Two grips hold the blades of a drone's tail rotor and let them change pitch, from −10° to 22°, at 5,100 rpm. Distances in mm run outward from the rotor's axis.

The hub's body ends at 13. Its arm, 8 thick, goes on to 46 and ends in a washer and an M5 screw, whose head reaches 52. On the arm sit two ball bearings, 16 × 5, the inner one starting at 14. A 16 mm thrust bearing with its shim fills 40 to 46 and must take the blade's pull.

The blade's root is 8 thick and 24 wide, with a 6 mm bolt at 68, parallel to the rotor's axis. It pulls with 3 kN. The pitch link's ball, 12 wide, is centred at 30 out and 18 to the side of the arm, on an M4 screw that points at the arm.

60 a year.

The blade's pull has to run from the bolt to the thrust bearing in one piece, so the grip is a turned sleeve of 7075-T6, 26 mm across, with a fork milled in its outer end.

Inside, both bearing seats are 15.99 mm. Between them, from 19 to 35 mm, the bore narrows to 11 mm. The step at 35 pushes through the second bearing's outer ring and the shim onto the thrust bearing. From there the bore stays open to the end, so all of this goes in from outside.

The fork's slot is 8 mm wide and starts at 52, just past the screw's head. At the bolt each side has 3.5 mm of wall: 3,000 / (2 × 3.5 × 6) = 71 MPa. Flats there seat the bolt's head and nut.

The link's ball needs its seat 12 mm from the axis, so a flat is milled there. The thread at 30 falls in the narrow bore's region, where the wall is 6.5 mm.

CAD program (build123d, mm):

```python
"""Tail grip."""

import math
from build123d import *

TAIL_HORN = (30, 18)
TAIL_BOLT = 68
BEARING_FIT = 0.02
WAY = {"x": Vector(1, 0, 0), "y": Vector(0, 1, 0), "z": Vector(0, 0, 1)}
X, Y, Z = WAY.values()
CENTRE, SIDES = [(0, 0)], (1, -1)


def point(axis, level, u, v):
    return Vector({"x": (level, u, v), "y": (u, level, v), "z": (u, v, level)}[axis])


def plane(axis, level):
    return {"x": Plane.YZ.offset(level), "y": Plane.XZ.offset(-level), "z": Plane.XY.offset(level)}[axis]


def outline(*corners):
    """A polygon of (u, v) or (u, v, corner radius)."""
    turns = sum(a[0] * b[1] - a[1] * b[0] for a, b in zip(corners, corners[1:] + corners[:1]))
    with BuildSketch() as sketch:
        Polygon(*[c[:2] for c in corners[::1 if turns > 0 else -1]], align=None)
        for c in corners:
            if len(c) > 2:
                fillet(sketch.vertices().sort_by_distance((c[0], c[1], 0))[0], c[2])
    return sketch.sketch


def box(u0, v0, u1, v1, r=0):
    return outline(*[(u, v, r) if r else (u, v) for u, v in ((u0, v0), (u1, v0), (u1, v1), (u0, v1))])


def pad(sketch, axis, start, end, mode=Mode.ADD, draft=0):
    placed = plane(axis, start) * sketch
    if draft:
        face = placed.faces()[0]
        way = WAY[axis] * (end - start)
        add(Solid.extrude_taper(face if face.normal_at().dot(way) > 0 else -face, way, draft), mode=mode)
    else:
        extrude(placed, abs(end - start), dir=WAY[axis] * math.copysign(1, end - start), mode=mode)


def cut(sketch, axis, start, end, draft=0):
    pad(sketch, axis, start, end, Mode.SUBTRACT, draft)


def spin(section, axis="z", centres=CENTRE, mode=Mode.ADD):
    """Revolves a section of (radius, level) about the axis through each centre."""
    across = Y if axis == "x" else X
    tools = [Solid.revolve(Face(Wire.make_polygon([o + across * r + WAY[axis] * h for r, h in section])), 360, Axis(o, WAY[axis])) for o in (point(axis, 0, *c) for c in centres)]
    add(tools, mode=mode)


def turn(outside, inside=(), axis="z", centre=(0, 0), lead=0.5, sharp=()):
    """A turned body from steps (diameter, from, to[, diameter there]) in rising order; each outer corner gets a lead-in chamfer, but not at the levels in sharp."""
    walk = lambda steps: [p for s in steps for p in ((s[0] / 2, s[1]), (s[-1 if len(s) > 3 else 0] / 2, s[2]))]
    rim = walk(outside) + walk(inside or [(0, outside[0][1], outside[-1][2])])[::-1]
    rim = [Vector(*p) for p, q in zip(rim, rim[1:] + rim[:1]) if math.dist(p, q) > 1e-6]
    section = []
    for a, b, c in zip(rim[-1:] + rim[:-1], rim, rim[1:] + rim[:1]):
        size = min(lead, 0.3 * (a - b).length, 0.3 * (c - b).length)
        square = (b - a).normalized().cross((c - b).normalized()).Z > 0.99 and b.X > 0 and size > 0.15 and b.Y not in sharp
        section += [b + (a - b).normalized() * size, b + (c - b).normalized() * size] if square else [b]
    spin([(p.X, p.Y) for p in section], axis, [centre])


def drill(axis, centres, d, start, end, tip=False):
    """Holes from start to end; with tip they end in the drill's point."""
    spin([(0, start), (d / 2, start), (d / 2, end), (0, end + math.copysign(0.3 * d, end - start) * tip)], axis, centres, Mode.SUBTRACT)


TAIL_BOLT_D = 6

with BuildPart() as part:
    turn([(26, 14, TAIL_BOLT + 9)], [(16 - BEARING_FIT / 2, 14, 19), (11, 19, 35), (16 - BEARING_FIT / 2, 35, TAIL_BOLT + 9)], "x", sharp=(19, 35, TAIL_BOLT + 9))
    cut(box(52, -4, TAIL_BOLT + 20, 4, 3.2), "y", -15, 15)
    cut(box(14, -15, 40, 15), "y", 12, 15)
    for way in SIDES:
        cut(box(TAIL_BOLT - 8, -15, TAIL_BOLT + 9, 15), "z", way * 11.5, way * 15)
    drill("y", [(TAIL_HORN[0], 0)], 4, 0, 15)
    drill("z", [(TAIL_BOLT, 0)], TAIL_BOLT_D, -15, 15)

result = part.part
```
